Sealed body of a sewer crawler, 30 a year, with sewage outside and up to 1 bar of gas inside; x runs forward from mid wheelbase, z up from the floor. It seats four axle cartridges (38 mm spigot, M3 on 46 mm) at x ±105, y ±45, z 60, clears their 120 mm wheels (inner faces at y 30.5 behind, 44 in front), and takes a drive (70 mm wide ahead of x -36; behind that its chains, 26.4 mm wide, run back to x -125, with shoes 43.4 mm wide at x -81 to -63), reaching down to z 35.5, under a tray 81 mm wide at z 85 (M4 at -44/±20, 132.5/±20; 4 mm dowels at -50.5/18, 132.5/0), a lid at z 112 (M3 at -143/±21, -53/±29, -53/±48, 49/±47, 134/±36, 166/±13) and a bumper at z 39 (M4 at 188/±14). The nose, x 170, holds a camera (32 mm spigot, z 77, M3 on 43 mm) and four M8 x 1 lamps at y ±24, z 54 and 100; the tail, x -147, a 16 mm socket (z 89, M3 on a 20 mm square), an M8 x 1 valve (z 66) and a 300 N tow lug (M4 at y ±16.5, z 46.75); the sides, y ±52, 160 N lifting eyes (M4 at x -19 and 17, z 97.5).

Nearly every face carries a seat that must be true to the others and gas-tight, so I mill the hull from one block of 6061-T6 and hard anodise it against sewage.

The plan follows the wheels: 56 mm wide between the rear ones, 104 at the waist for the drive, 84 in front. Round wells of 63 mm radius leave 3 mm about each wheel, and 55 mm bosses in them bring the cartridge seats out to y 45.

The floor is 3 mm thick. At 1 bar over 82 mm of width it bears about 0.5 x 0.1 x 82²/3² = 37 MPa, far below yield. Where the rear wells cut into the waist, the drive's room widens from 29 to 82 mm only at x -38, which keeps 4 mm of wall.

A ledge at z 85 carries the tray. The lid's groove, 2.7 x 1.5 mm for 2 mm cord, runs round the room inside the lid screws. Screw holes from outside into the sealed room's walls are blind, so they open no leak path. A chin reaches forward to x 194 under the bumper.

The part in FreeCAD (millimetres):

```python
"""Hull."""

import math

import FreeCAD as App
import Part
from FreeCAD import Vector

WHEEL_R = 60
AXLE_X = 105  # half the wheelbase
AXLE_Z = WHEEL_R
SIDES = (1, -1)  # left, right
PITCH = {2: 0.4, 2.5: 0.45, 3: 0.5, 4: 0.7, 5: 0.8, 8: 1.25}
RUN_OUT = 2  # pitches of drilled hole under a blind thread
LEAD_IN = 0.5
EDGE = 0.4
DOWEL_PRESS = 0.02
HULL_BOTTOM, HULL_TOP = 32, 112
TAIL_X, NOSE_X = -147, 170
TAIL_Y, WAIST_Y, FRONT_Y = 28, 52, 42  # half widths
WAIST_X = 68
WELL_R = WHEEL_R + 3
CARTRIDGE_Y, BOSS_D = 45, 55  # a raised seat for each cartridge, inside its wheel
CHIN_X, CHIN_Y, CHIN_Z = 194, 18, 39  # ledge under the bumper
FLOOR_Z, LEDGE_Z = 35, 85  # levels inside
POCKET_R = 8.5
ROOM_TAIL, ROOM_STEP, ROOM_NOSE, ROOM_TAIL_Y = -134, -43, 158, 22
UPPER_ROOM = [(ROOM_TAIL, ROOM_TAIL_Y, POCKET_R), (ROOM_STEP, ROOM_TAIL_Y, 10), (ROOM_STEP, 41, POCKET_R), (30, 41, 10), (42, 36, 10),
              (116, 36, 10), (128, 28, 10), (ROOM_NOSE, 28, POCKET_R)]  # x, y, corner radius
NECK_Y, BAY_STEP, BULKHEAD_X = 14.5, -38, 138  # the tray rests on a ledge each side of the neck, and on the bulkhead
DRIVE_BAY = [UPPER_ROOM[0], (-60, ROOM_TAIL_Y, POCKET_R), (-52.5, NECK_Y, 3), (BAY_STEP, NECK_Y, 3), (BAY_STEP, 41, POCKET_R), *UPPER_ROOM[3:6], (126.5, 29, POCKET_R)]
NOSE_BAY = [(BULKHEAD_X, 28, POCKET_R), UPPER_ROOM[-1]]
GLAND_W = 2.7
GLAND_DEPTH = 1.5
GLAND_OFFSET = 3  # from the room's edge to the middle of the lid's groove
M3_DEPTH, LID_THREAD, M4_DEPTH, EYE_THREAD = 6, 7, 8, 7.6  # blind threads
LID_HOLES = [(x, s * y) for x, y in ((-143, 21), (-53, 29), (-53, 48), (49, 47), (134, 36), (166, 13)) for s in SIDES]
CAMERA_Z = 77
NOSE_SPIGOT = 32
NOSE_SPIGOT_L = 12
NOSE_PCD = 43
LAMPS = [(s * 24, CAMERA_Z + up * 23) for up in (1, -1) for s in SIDES]  # y, z
FITTING_THREAD = 8
FITTING_PITCH = 1
LAMP_THREAD, LAMP_WAY = 9.5, 19  # depths of thread and lead hole
BUMPER_HOLES = [(188, s * 14) for s in SIDES]  # x, y
SOCKET_Z = 89
SOCKET_HOLES = 20
SOCKET_BORE = 16
RELIEF_Z = 66
TOW_Z = 50
TOW_T = 3.5
TOW_FOOT_H = 10
TOW_SCREWS = 33
EYE_X, EYE_Z = -1, 97.5
EYE_HOLES = 36
SPIGOT_D = 38
FLANGE_PCD = 46
TRAY_HOLES = [(x, s * 20) for x in (-44, 132.5) for s in SIDES]
TRAY_DOWELS = [(-50.5, 18), (132.5, 0)]  # in the hull
DOWEL_D = 4
DOWEL_DEPTH = 5.5


def shape(corners):
    """A closed outline through (x, y, corner radius)."""
    points = [Vector(x, y, 0) for x, y, r in corners]
    bends = []
    for i, (x, y, r) in enumerate(corners):
        corner = points[i]
        back = (points[i - 1] - corner).normalize()
        ahead = (points[(i + 1) % len(points)] - corner).normalize()
        half_angle = back.getAngle(ahead) / 2
        reach = r / math.tan(half_angle)
        middle = corner + (back + ahead).normalize() * (r / math.sin(half_angle) - r)
        bends.append((corner + back * reach, middle, corner + ahead * reach))
    edges = []
    for i, (start, middle, end) in enumerate(bends):
        if corners[i][2]:
            edges.append(Part.Arc(start, middle, end).toShape())
        edges.append(Part.LineSegment(end, bends[(i + 1) % len(bends)][0]).toShape())
    return Part.Face(Part.Wire(edges))


def plan(half):
    """An outline that is symmetric about x, from the corners of its left half."""
    return shape(half + [(x, -y, r) for x, y, r in reversed(half)])


def block(half, bottom, top):
    """A plan, extruded between two levels."""
    return plan(half).translated(Vector(0, 0, bottom)).extrude(Vector(0, 0, top - bottom))


def bolt_circle(pcd):
    a = pcd / 2 * math.cos(math.radians(45))
    return [(a, a), (-a, a), (-a, -a), (a, -a)]


def bored(corners):
    """The cutter for a hole of this half section (radius, z)."""
    outline = [(0, 0), *corners, (0, corners[-1][1]), (0, 0)]
    face = Part.Face(Part.makePolygon([Vector(r, 0, z) for r, z in outline]))
    return face.revolve(Vector(0, 0, 0), Vector(0, 0, 1), 360)


def tapped(d, depth):
    """Blind threads, with the tap drill's run-out."""
    core = (d - PITCH[d]) / 2
    return bored([(d / 2, 0), (d / 2, -depth), (core, -depth), (core, -depth - RUN_OUT * PITCH[d])])


def seat(d, depth, lead_in=LEAD_IN):
    """Bores with a lead-in chamfer."""
    return bored([(d / 2 + lead_in, 0), (d / 2, -lead_in), (d / 2, -depth)])


def hole(r, depth):
    """A plain hole, down from the origin."""
    return Part.makeCylinder(r, depth, Vector(0, 0, -depth))


def plane(origin, x_dir, z_dir):
    """The placement with this origin, x axis and normal."""
    x_dir, z_dir = Vector(*x_dir), Vector(*z_dir)
    return App.Placement(Vector(*origin), App.Rotation(x_dir, z_dir.cross(x_dir), z_dir, "ZXY"))


def level_plane(z):
    return App.Placement(Vector(0, 0, z), App.Rotation())


def side_plane(x, y, z, side):
    """On the left (1) or right (-1) side: z outward, x up."""
    return plane((x, side * y, z), (0, 0, 1), (0, side, 0))


def placed(tool, planes, points=((0, 0),)):
    """Copies of a tool at these points (x, y) of each plane."""
    return [tool.transformed((p * App.Placement(Vector(x, y, 0), App.Rotation())).toMatrix())
            for p in planes for x, y in points]


STATIONS = [(x, y, s) for x, y in ((AXLE_X, FRONT_Y), (-AXLE_X, TAIL_Y)) for s in SIDES]  # front left, front right, rear left, rear right
WALLS = [side_plane(x, CARTRIDGE_Y, AXLE_Z, s) for x, y, s in STATIONS]  # the cartridges' seats
NOSE = plane((NOSE_X, 0, CAMERA_Z), (0, 1, 0), (1, 0, 0))
TAIL, RELIEF, TOW = [plane((TAIL_X, 0, z), (0, 0, 1), (-1, 0, 0)) for z in (SOCKET_Z, RELIEF_Z, TOW_Z)]
SOCKET_SCREWS = [(i * SOCKET_HOLES / 2, j * SOCKET_HOLES / 2) for i in SIDES for j in SIDES]
TOW_HOLES = [((TOW_T - TOW_FOOT_H) / 2, s * TOW_SCREWS / 2) for s in SIDES]
LAMP_SEATS = [plane((NOSE_X, y, z), (0, 1, 0), (1, 0, 0)) for y, z in LAMPS]
EYE_SEATS = [plane((EYE_X, s * WAIST_Y, EYE_Z), (1, 0, 0), (0, s, 0)) for s in SIDES]


hull = block([(TAIL_X, TAIL_Y, 0), (-WAIST_X, TAIL_Y, 0), (-WAIST_X, WAIST_Y, 0), (WAIST_X, WAIST_Y, 0), (WAIST_X, FRONT_Y, 0), (NOSE_X, FRONT_Y, 0)],
             HULL_BOTTOM, HULL_TOP)
hull = hull.fuse(block([(NOSE_X, FRONT_Y, 0), (CHIN_X, CHIN_Y, 0)], HULL_BOTTOM, CHIN_Z)).removeSplitter()
for x, y, s in STATIONS:  # wheel wells, and the seats that stand in them
    side = [side_plane(x, y, AXLE_Z, s)]
    hull = hull.cut(placed(Part.makeCylinder(WELL_R, WAIST_Y), side)[0])
    hull = hull.fuse(placed(Part.makeCylinder(BOSS_D / 2, CARTRIDGE_Y - y), side)[0]).removeSplitter()

for level, half in ((LEDGE_Z, UPPER_ROOM), (FLOOR_Z, DRIVE_BAY), (FLOOR_Z, NOSE_BAY)):
    hull = hull.cut(block(half, level, HULL_TOP)).removeSplitter()

# the lid's O-ring groove
room = plan(UPPER_ROOM)
groove = room.makeOffset2D(GLAND_OFFSET + GLAND_W / 2).cut(room.makeOffset2D(GLAND_OFFSET - GLAND_W / 2))
hull = hull.cut(groove.translated(Vector(0, 0, HULL_TOP)).extrude(Vector(0, 0, -GLAND_DEPTH)))

holes = placed(tapped(3, LID_THREAD), [level_plane(HULL_TOP)], LID_HOLES)
holes += placed(tapped(4, M4_DEPTH), [level_plane(LEDGE_Z)], TRAY_HOLES)
holes += placed(hole((DOWEL_D - DOWEL_PRESS) / 2, DOWEL_DEPTH + 1), [level_plane(LEDGE_Z)], TRAY_DOWELS)
holes += placed(hole(4 / 2, CHIN_Z - HULL_BOTTOM), [level_plane(CHIN_Z)], BUMPER_HOLES)

holes += placed(seat(SPIGOT_D, CARTRIDGE_Y, 2 * LEAD_IN), WALLS)
holes += placed(tapped(3, M3_DEPTH), WALLS, bolt_circle(FLANGE_PCD))
holes += placed(tapped(4, EYE_THREAD), EYE_SEATS, [(s * EYE_HOLES / 2, 0) for s in SIDES])
holes += placed(seat(NOSE_SPIGOT, NOSE_SPIGOT_L + 1, 2 * LEAD_IN), [NOSE])
holes += placed(tapped(3, M3_DEPTH), [NOSE], bolt_circle(NOSE_PCD))
holes += placed(hole(FITTING_THREAD / 2, LAMP_THREAD), LAMP_SEATS)
holes += placed(hole((FITTING_THREAD - FITTING_PITCH) / 2, LAMP_WAY), LAMP_SEATS)
holes += placed(seat(SOCKET_BORE, ROOM_TAIL - TAIL_X + 1, EDGE), [TAIL])
holes += placed(tapped(3, M3_DEPTH), [TAIL], SOCKET_SCREWS)
holes += placed(hole(FITTING_THREAD / 2, ROOM_TAIL - TAIL_X + 1), [RELIEF])
holes += placed(tapped(4, EYE_THREAD), [TOW], TOW_HOLES)

result = hull.cut(holes)
Part.show(result)
```
